Housing of a hand-held repeating pipette, gripped in one hand. Datum: tip axis, underside z = 0, front −y.

- Tip flange, Ø24 × 4 mm: slides in from the front, rests at z = 3.5. A leaf spring above it needs room up to z = 9, and a window each side for its 4.2 mm tabs.
- Toothed bar, 13 × 1.8 mm with a 9 mm rib behind: front face y = −15.3, spans z = 79 to 157, travels 50.5 mm down.
- Its carriage presses a 5 mm ball backwards at z = 84, with 6 N. It runs free for 49 mm, then must be held.
- Lever on the carriage: 8.4 mm wide, projects forwards.
- Slider tongue, 10.6 mm wide: stops at z = 94.
- Rotating cup, Ø22: sits at z = 97.5, Ø7 hub below. The hub carries a Ø19.4 disc, top at z = 94.7; a Ø22.2 sleeve joins the cup to the dial.
- Dial, Ø34.4, at z = 169: clicks on a sprung 3 mm ball, radius 14.8, 60° from +x towards +y. Turns 120° between stops, which two lugs under it meet.
- Cap: closes the top at z = 167.6, one 2.2 mm screw at y = 19.8.
- Label, 35.4 mm high, 0.2 mm thick: glued round the back, from z = 14.8.

Cup and tongue each bring 50 N. Wiped with isopropanol. 20,000 a year.

So many seats and guides round one axis, 20,000 times a year, call for a single injection moulding. ABS is light and stiff; its resistance to wiping under stress needs a test.

Two long cores meet at a 2.5 mm shelf, which carries the cup at z = 97.5. They have 0.6° of draft, but the bar's running faces have none. These leave 0.15 mm of play a side, and the front ones lie in one plane from z = 40 to 117.5, so that the bar can't rock.

The ball runs in a shallow track. After 49 mm a 30° ramp leads towards a pocket 0.9 mm deeper. The carriage stops 1.5 mm further on, with the ball still on the ramp and about 0.5 mm deeper; its push there holds the carriage down with about 3 N.

Slots 11.4 and 10.3 mm wide let tongue and lever through. The flange groove is 24.3 mm wide, with a 0.2 mm ridge that the flange clicks behind.

The grip is 33 mm deep and flares to about 50 mm round the dial. Sixteen finger grooves, 0.45 mm deep, run round its back.

The model, in build123d:

```python
"""Body."""

from math import atan2, cos, degrees, radians, sin, sqrt, tan
from build123d import *

DRAFT = 0.6
SLOPE = tan(radians(DRAFT))
UP, DOWN = (Align.CENTER, Align.CENTER, Align.MIN), (Align.CENTER, Align.CENTER, Align.MAX)
ABOVE = UP[1:]
PITCH, TEETH, TOOTH_DEPTH = 1, 49, 0.7
PLAY = 0.15  # a side, between the rack (the toothed bar) and its guides
GRIP = (0, 13.7, 6, -14.5, 4, 60, 40)
RIM = (12, 17, 2.5, -8, 15.8, 33, 20)
FOOT_OVAL = (0, 15.8, 10, -14, 4, 60, 900)
UPPER_BORE = (0, 11.2, 6.5, -15, 0.5, 40, 900)  # at the shelf
LOWER_BORE = (0, 10, 6.5, -15, 0.5, 40, 900)  # at the shelf
FLARE = [(150, 0), (154, 0.03), (157, 0.11), (160, 0.29), (162.5, 0.57), (164, 0.82), (165, 1)]  # height, share of the way to the rim
DECK, LIP_H, SKIRT_T, BEAD, BEAD_FLANK = 167.6, 1.4, 1.4, 0.25, 30
SHELF, SHELF_T = 95, 2.5
FRONT, FOOT_H, FOOT_FRONT = 19, 12.5, 9.5
LEDGE, GROOVE_H, GROOVE_W, MOUTH_W, ENTRY_W = 3.5, 5.5, 24.3, 21.6, 25.8
WINDOW_Y, WINDOW_W, BACK_WINDOW_Y, POST_W = -3.3, 5.4, 5.5, 15
GROOVE_LEAN = 0.08  # draft of the groove's and the windows' walls
RIDGE_Y, RIDGE_H = WINDOW_Y - WINDOW_W / 2, 0.2  # the flange clicks in behind it
CUTAWAY_Y, CUTAWAY_Z, CUTAWAY_SLOPE = -8.5, 32, 0.52
SLOT_W, SLOT_Z, SLOT_TOP = 11.4, 94, 156.5
LEVER_SLOT_W, LEVER_SLOT_TOP = 10.3, 74
GROOVES, GROOVE_Z, GROOVE_PITCH, GROOVE_ARC = 16, 57, 6.3, 202
LABEL_Z = 14.8
LABEL_H = 35.4
LABEL_T = 0.2
LABEL_ARC = 188
SKIRT = FLARE[-1][0] - DECK
CAP_SCREW_Y, CAP_SCREW_Z, CAP_BOSS_D, CAP_BOSS_Z = 19.8, -3.2, 4.6, -2  # a 2.2 tapping screw from below
DIAL_Z = 169
DETENT_R, DETENT_BALL, DETENT_FLOOR, DETENT_ARC = 14.8, 3, 162, 24
DETENT_WAY, REST_WAY, DIAL_SEAT = 60, 215, DIAL_Z - 0.3  # directions of the ball and of the rest opposite
DETENT_YX = DETENT_R * sin(radians(DETENT_WAY)), DETENT_R * cos(radians(DETENT_WAY))
RACK_Y = -15.3
RACK_W = 13
RACK_T = 1.8
RIB_W = 9
RIB_T = 2.9
RAIL_X, RAIL_Z = RIB_W / 2 + 0.5, 40  # where the body's rails for the rack begin
RAIL_RISE = 20  # the front rails run on this far above the shelf
CAM_Z = SHELF + SHELF_T
HUB_D = 7
PIVOT_Z = 78.5
BRAKE_Z = 5.5
BRAKE_BALL = 5
TRACK_DEPTH, POCKET_DEPTH, POCKET_RAMP = 0.3, 0.9, 30  # the brake ball's track in the body
FLANGE_D = 24
FLANGE_T = 4
LEAF_T = 0.35
LEAF_KNEE = 3
LEAF_STOP = LEDGE + FLANGE_T + LEAF_T + 0.3  # pads over the knees end their lift before they take a set


def oval(sizes, grow=0, z=0):
    """Six tangent arcs: a round back, two sides, two corners and a front."""
    yb, rb, xc, yc, rc, rs, rf = sizes
    back, corner = Vector(0, yb, z), Vector(xc, yc, z)
    span, way = (corner - back).length, (corner - back).normalized()
    along = (span**2 + (rs - rb) ** 2 - (rs - rc) ** 2) / (2 * span)
    side = back + way * along + Vector(way.Y, -way.X) * sqrt((rs - rb) ** 2 - along**2)
    front = Vector(0, yc + sqrt((rf - rc) ** 2 - xc**2), z)
    a, b, c = (back - side).normalized(), (corner - side).normalized(), (corner - front).normalized()
    right = [centre + out.normalized() * (r + grow) for centre, r, out in ((back, rb, a), (side, rs, a + b), (corner, rc, b), (corner, rc, b + c), (corner, rc, c))]
    ring = [back + (0, rb + grow), *(Vector(-p.X, p.Y, z) for p in right), front - (0, rf + grow), *right[::-1]]
    return Face(Wire([Edge.make_three_point_arc(ring[i - 2], ring[i - 1], ring[i]) for i in range(1, 12, 2)]))


def sector(r0, r1, z0, z1, direction, width):
    """A piece of a ring about Z, centred on a direction."""
    section = Face(Wire.make_polygon([(r0, 0, z0), (r1, 0, z0), (r1, 0, z1), (r0, 0, z1)]))
    return Solid.revolve(section.rotate(Axis.Z, direction - width / 2), width, Axis.Z)


def bore(sizes, narrow, wide):
    """The room of one of the body's long cores, between two heights."""
    length = abs(wide - narrow)
    room = Solid.extrude_taper(oval(sizes, length * SLOPE), (0, 0, length), DRAFT)
    return (room.mirror(Plane.XY) if wide > narrow else room).translate((0, 0, wide))


def slots():
    """The rooms of the body's two front slots."""
    with BuildPart(mode=Mode.PRIVATE) as rooms:
        with BuildSketch(Plane.XZ.offset(FRONT - 5)):
            with Locations((0, SLOT_Z)):
                Rectangle(SLOT_W, SLOT_TOP - SLOT_Z, align=ABOVE)
            with Locations((0, CUTAWAY_Z)):
                Rectangle(LEVER_SLOT_W, LEVER_SLOT_TOP - CUTAWAY_Z, align=ABOVE)
        extrude(amount=30, taper=-DRAFT)
    return rooms.part


def cutaway():
    """The room through which the tip goes in."""
    with BuildPart(mode=Mode.PRIVATE) as room:
        with BuildSketch(Plane.YZ):
            Polygon((CUTAWAY_Y, 0), (CUTAWAY_Y, CUTAWAY_Z), (CUTAWAY_Y - 35, CUTAWAY_Z + 35 * CUTAWAY_SLOPE), (CUTAWAY_Y - 35, 0))
        extrude(amount=FOOT_OVAL[1] + 1, both=True)
    return room.part


def rails():
    """The body's guides for the rack: before and beside it under the shelf, before and behind it above. Only their running faces have no draft."""
    with BuildPart(mode=Mode.PRIVATE) as guides:
        with BuildSketch(Plane.XY.offset(CAM_Z)):
            with Locations(*[(side * (RAIL_X + 3), RACK_Y + 1) for side in (-1, 1)]):
                Rectangle(6, 2.8, align=ABOVE)
        extrude(amount=SLOT_TOP - CAM_Z, taper=DRAFT)
        split(bisect_by=Plane.ZX.offset(RACK_Y + RACK_T + PLAY))
        with Locations((0, RACK_Y - PLAY, CAM_Z)):  # in one plane with the lower rails, so that the rack can't rock
            Box(RACK_W + 4, 2, RAIL_RISE, align=(Align.CENTER, Align.MAX, Align.MIN))
        with BuildSketch(Plane.XY.offset(RAIL_Z)):
            with Locations((0, RACK_Y - PLAY)):
                Rectangle(RACK_W + 4, 3)
                Rectangle(RACK_W + 2 * PLAY, RACK_T, align=ABOVE, mode=Mode.SUBTRACT)
                Rectangle(RIB_W, 3, mode=Mode.SUBTRACT)
        extrude(amount=SHELF - RAIL_Z)
    return guides.part


def track():
    """The groove that fits the brake ball. Below the last dose it ramps into a pocket; the ball stops on the ramp, which holds the carriage down for a tip change."""
    r, edge = BRAKE_BALL / 2 + 0.2, PIVOT_Z + BRAKE_Z - TEETH * PITCH
    depths = [(0, POCKET_DEPTH + 1), (LEDGE - 1, POCKET_DEPTH), (edge - POCKET_DEPTH / tan(radians(POCKET_RAMP)), POCKET_DEPTH), (edge, 0), (SHELF, 0)]
    return Solid.make_loft([Wire.make_circle(r, Plane((0, LOWER_BORE[1] + (SHELF - z) * SLOPE + TRACK_DEPTH + more - r, z))) for z, more in depths], ruled=True)


def flange_groove():
    """The room for the tip's flange, with two windows for the spring's tabs and two that leave a post behind the flange."""
    r, roof, crest, jamb, lean = FOOT_OVAL[1] + 1, LEDGE + GROOVE_H, LEDGE + RIDGE_H, RIDGE_Y + WINDOW_W, GROOVE_LEAN
    with BuildPart(mode=Mode.PRIVATE) as groove:
        with BuildSketch(Plane.YZ.offset(GROOVE_W / 2)) as section:  # the ledge's lead-in and ridge, and the roof's pad
            Polygon((-FOOT_FRONT, LEDGE - 2), (RIDGE_Y - 0.3, crest), (RIDGE_Y, crest), (RIDGE_Y + 0.8, LEDGE), (r, LEDGE), (r, roof),
                    (LEAF_KNEE + 2, roof), (LEAF_KNEE + 0.5, LEAF_STOP), (LEAF_KNEE - 0.5, LEAF_STOP), (LEAF_KNEE - 2, roof), (-FOOT_FRONT, roof))
        extrude(amount=-GROOVE_W / 2)
        extrude(section.sketch, r - GROOVE_W / 2, taper=-1)
        with BuildSketch():
            Polygon((0, -FOOT_FRONT), (ENTRY_W / 2, -FOOT_FRONT), (ENTRY_W / 2, RIDGE_Y), (r, RIDGE_Y - lean), (r, jamb + lean), (GROOVE_W / 2, jamb), (GROOVE_W / 2, LEAF_KNEE),
                    (GROOVE_W / 2 + lean, BACK_WINDOW_Y), (r, BACK_WINDOW_Y - lean), (r, r), (POST_W / 2, r), (POST_W / 2, FLANGE_D / 2 + lean), (0, FLANGE_D / 2))
        extrude(amount=FOOT_H, mode=Mode.INTERSECT)
        mirror(about=Plane.YZ)
    return groove.part


def lip(deck, play=0):
    """The body's beaded lip, which the cap's skirt snaps over."""
    crest = oval(RIM, -SKIRT_T - play, deck - LIP_H)
    with BuildPart(mode=Mode.PRIVATE) as beaded:
        extrude(oval(RIM, -SKIRT_T - BEAD - play, deck + SKIRT), -SKIRT)
        extrude(crest, LIP_H, taper=degrees(atan2(BEAD, LIP_H)))
        extrude(crest, -LIP_H / 2, taper=BEAD_FLANK)
    return beaded.part


play = 0.02
waist = -SKIRT_T - BEAD - play
with BuildPart() as body:
    extrude(oval(GRIP), FLARE[0][0])
    loft([oval([a + (b - a) * share for a, b in zip(GRIP, RIM)], share * waist, z) for z, share in FLARE])
    add(lip(DECK, play))
    # Finger grooves and the label's recess, round the back
    with BuildPart(mode=Mode.PRIVATE) as groove:
        with BuildSketch(Plane.XZ.rotated((0, 0, 90 - GROOVE_ARC / 2))):
            with Locations((GRIP[1] + 0.85, 0)):
                Circle(1.3)
        revolve(axis=Axis.Z, revolution_arc=GROOVE_ARC)
    with Locations(*[(0, 0, GROOVE_Z + i * GROOVE_PITCH) for i in range(GROOVES)]):
        add(groove.part, mode=Mode.SUBTRACT)
    add(sector(GRIP[1] - LABEL_T, GRIP[1] + 1, LABEL_Z - 0.3, LABEL_Z + LABEL_H + 0.3, 90, LABEL_ARC + 2), mode=Mode.SUBTRACT)
    add(cutaway(), mode=Mode.SUBTRACT)
    with BuildPart() as foot:
        with BuildSketch():
            add(oval(FOOT_OVAL))
            split(bisect_by=Plane.XZ.offset(FOOT_FRONT), keep=Keep.BOTTOM)
        extrude(amount=FOOT_H)
        fillet(foot.edges().group_by(Axis.Z)[-1].filter_by(GeomType.CIRCLE), 1.8)
        fillet(foot.faces().sort_by(Axis.Y)[0].edges().group_by(Axis.Z)[1], 1)
        with Locations((0, CUTAWAY_Y, 0)):
            Box(ENTRY_W, 5, FOOT_H, align=(Align.CENTER, Align.MAX, Align.MIN), mode=Mode.SUBTRACT)
    # Rooms below and above the shelf, the hollow of the head, and the shelf's holes
    add(bore(LOWER_BORE, SHELF, 0) - rails(), mode=Mode.SUBTRACT)
    add(bore(UPPER_BORE, CAM_Z, DECK) - rails(), mode=Mode.SUBTRACT)
    add(track(), mode=Mode.SUBTRACT)
    bosses = [sector(DETENT_R - 2.7, DETENT_R + 2.7, DECK - 10, DIAL_SEAT, DETENT_WAY, DETENT_ARC), sector(13.8, 16.6, DECK - 10, DIAL_SEAT, REST_WAY, 8)]
    pad = Solid.make_cylinder(CAP_BOSS_D / 2 + 1.3, 10, Plane((0, CAP_SCREW_Y, DECK + CAP_BOSS_Z - 10)))
    add(loft([oval(GRIP, -3.5, DECK - 10), oval(RIM, -3.5, DECK)], ruled=True, mode=Mode.PRIVATE) - [*bosses, pad], mode=Mode.SUBTRACT)
    with BuildSketch(Plane.XY.offset(SHELF)):
        Circle(HUB_D / 2 + 0.1)
        with Locations((0, RACK_Y - PLAY)):
            Rectangle(RACK_W + 2 * PLAY, RACK_T + 2 * PLAY, align=ABOVE)
            Rectangle(2 * RAIL_X, RIB_T + TOOTH_DEPTH + 0.7, align=ABOVE)
    extrude(amount=SHELF_T, mode=Mode.SUBTRACT)
    # Detent boss, whose flanks end the dial's turn, a rest for the dial, and the seat of the cap's screw
    add([boss.split(Plane.XY.offset(DECK)) for boss in bosses])
    with Locations((0, CAP_SCREW_Y, DECK + CAP_SCREW_Z)):
        Cylinder(CAP_BOSS_D / 2, 10, align=DOWN, mode=Mode.SUBTRACT)
        Cylinder(1.2, CAP_BOSS_Z - CAP_SCREW_Z, align=UP, mode=Mode.SUBTRACT)
    with Locations((*DETENT_YX[::-1], DETENT_FLOOR)):
        Cone(DETENT_BALL / 2 + 0.05, DETENT_BALL / 2 + 0.13, DIAL_Z - DETENT_FLOOR, align=UP, mode=Mode.SUBTRACT)
    add(slots(), mode=Mode.SUBTRACT)
    fillet(body.edges().sort_by_distance((0, 2 - FRONT, CUTAWAY_Z + 4))[:2], 2.5)
    # Groove for the tip's flange, and the mouth below it
    add(flange_groove(), mode=Mode.SUBTRACT)
    with BuildSketch():
        Polygon((0, 0), (0, CUTAWAY_Y), (ENTRY_W / 2, CUTAWAY_Y), (MOUTH_W / 2, CUTAWAY_Y + 0.7), (MOUTH_W / 2, 0))
        mirror(about=Plane.YZ)
    extrude(amount=LEDGE + RIDGE_H, mode=Mode.SUBTRACT)

result = body.part
```
